Inside a rack power panel, the installer's cables run forward along the right side. This part separates them from the factory wiring and supports the covers where they meet.

Positions are x/y/z in mm from the middle of the case's rear underside edge; y runs forward.

- Floor top at z 1.5, with M4 studs at x 76.5, y 40, 220 and 400.
- Lid underside at z 85; one M3 screw at 81/20.
- Two rear plates with inner faces at y 1.5 meet at x 72.5. M4 screws at x 62.5 and 82.5, z 8 and 77.
- A gland locknut 31.2 across corners turns at x 107.25, just inside the rear.
- A cross wall ends at x 74, y 430. Earth cores of up to 16 mm² turn left round this part's front end.
- It must be bonded to the case and carry the plates' screws firmly.

The locknut's corner comes to x 91.6, so the wall's cable side is put at 90.5. All flanges turn the other way, which keeps the channel smooth.

One 1.5 mm galvanised sheet, turret punched and bent, does every job. A 22 mm foot lies on the floor studs, and a 16 mm ledge meets the lid. A rear flange reaches from the wall to x 55.5, behind the seam, so it takes both plates' screws. The front end is also folded: the earth cores turn round a bend and not a cut edge.

Zinc is left bare, so toothed washers on the studs bond the wall without masking. That suits a part with this many contact faces.

The four M4 holes and the M3 hole have tapped collars, which give 3 and 2.8 mm of thread in thin sheet. The foot's holes are 5 mm for M4 studs, to allow for errors from the bends. Reliefs separate the bends at the corners.

The part in CadQuery (millimetres):

```python
"""Divider. Wall of the wiring channel. Its bare rear flange carries both plates and shows between them; cables turn round its front bend."""

import cadquery as cq

W = 432
H = 85
MID = H / 2
T, FLANGE, FOOT = 1.5, 16, 22
COLLAR = {3: 1.3, 4: 1.5}  # height of a tapped collar by its thread: all that the metal of the hole gives
RELIEF = 3.5
SETBACK = 5.5
LOOSE_M4 = 5
GAP = 0.5  # between the edges of two sheets
SCREW_X = W / 2 - 9
ACCESS_Y = 450
LID_EDGE = 10
LID_ROWS = (20, 230, ACCESS_Y - LID_EDGE)
DIVIDER_SCREW = (81, LID_ROWS[0])  # holds the lid's rear edge down
SEAM_X = 72.5
SEAM = 2
SCREW_INSET, SCREW_RISE = W / 2 - SCREW_X, 69
SCREW_Z = (MID - SCREW_RISE / 2, MID + SCREW_RISE / 2)
SEAM_SCREW_X = (SEAM_X - SEAM / 2 - SCREW_INSET, SEAM_X + SEAM / 2 + SCREW_INSET)
DIVIDER_X, DIVIDER_LIP, DIVIDER_EAR = 90.5, 55.5, 2  # a gland's locknut, 27 across flats, turns beside it
BAY_Y = 430
FOOT_IN = 14  # from a wall to the floor studs that locate, hold and earth it
DIVIDER_FEET = [(DIVIDER_X - FOOT_IN, y) for y in (40, 220, 400)]


def fold(plane, normal, low, high, low_edge, high_edge, length):
    """Sheet bent to a channel: a web at DIVIDER_X with a flange at its low and its high end."""
    return (
        plane.polyline([
            (low_edge, low),
            (DIVIDER_X, low),
            (DIVIDER_X, high),
            (high_edge, high),
            (high_edge, high - T),
            (DIVIDER_X - T, high - T),
            (DIVIDER_X - T, low + T),
            (low_edge, low + T),
        ])
        .close()
        .extrude(length)
        .edges(f"|{normal}").edges(">>X[-2]").fillet(T)  # inside of the bends
        .edges(f"|{normal}").edges(">X").fillet(2 * T)  # outside of the bends
    )


def collars(body, plane, places, thread):
    depth = T + COLLAR[thread]
    rims = plane.pushPoints(places).circle((thread + T) / 2).extrude(-depth)
    bores = plane.pushPoints(places).circle(thread / 2).extrude(-depth)
    return body.union(rims).cut(bores)


WEB_Z = (T + RELIEF, H - RELIEF)  # upright bends of inner walls

lip, neck = DIVIDER_X - FLANGE, DIVIDER_X - RELIEF

# wall with its foot on the floor and its flange under the lid
part = fold(
    cq.Workplane("XZ", origin=(0, BAY_Y + T - SETBACK, 0)),
    "Y", T, H, DIVIDER_X - FOOT, lip, BAY_Y - 2 * SETBACK,
)

# upright bends at the rear and the front
part = part.union(fold(
    cq.Workplane("XY", origin=(0, 0, WEB_Z[0])),
    "Z", T, BAY_Y + T, neck, lip, WEB_Z[1] - WEB_Z[0],
))

# rear flange
part = part.union(
    cq.Workplane("XY", origin=(DIVIDER_LIP, T, DIVIDER_EAR))
    .box(neck - DIVIDER_LIP, T, H - GAP - DIVIDER_EAR, centered=False)
)

part = collars(
    part, cq.Workplane("XZ", origin=(0, T, 0)),
    [(x, z) for x in SEAM_SCREW_X for z in SCREW_Z], 4,
)
part = collars(part, cq.Workplane("XY", origin=(0, 0, H)), [DIVIDER_SCREW], 3)
part = part.cut(
    cq.Workplane("XY", origin=(0, 0, T))
    .pushPoints(DIVIDER_FEET)
    .circle(LOOSE_M4 / 2)
    .extrude(T)
)

result = part
```
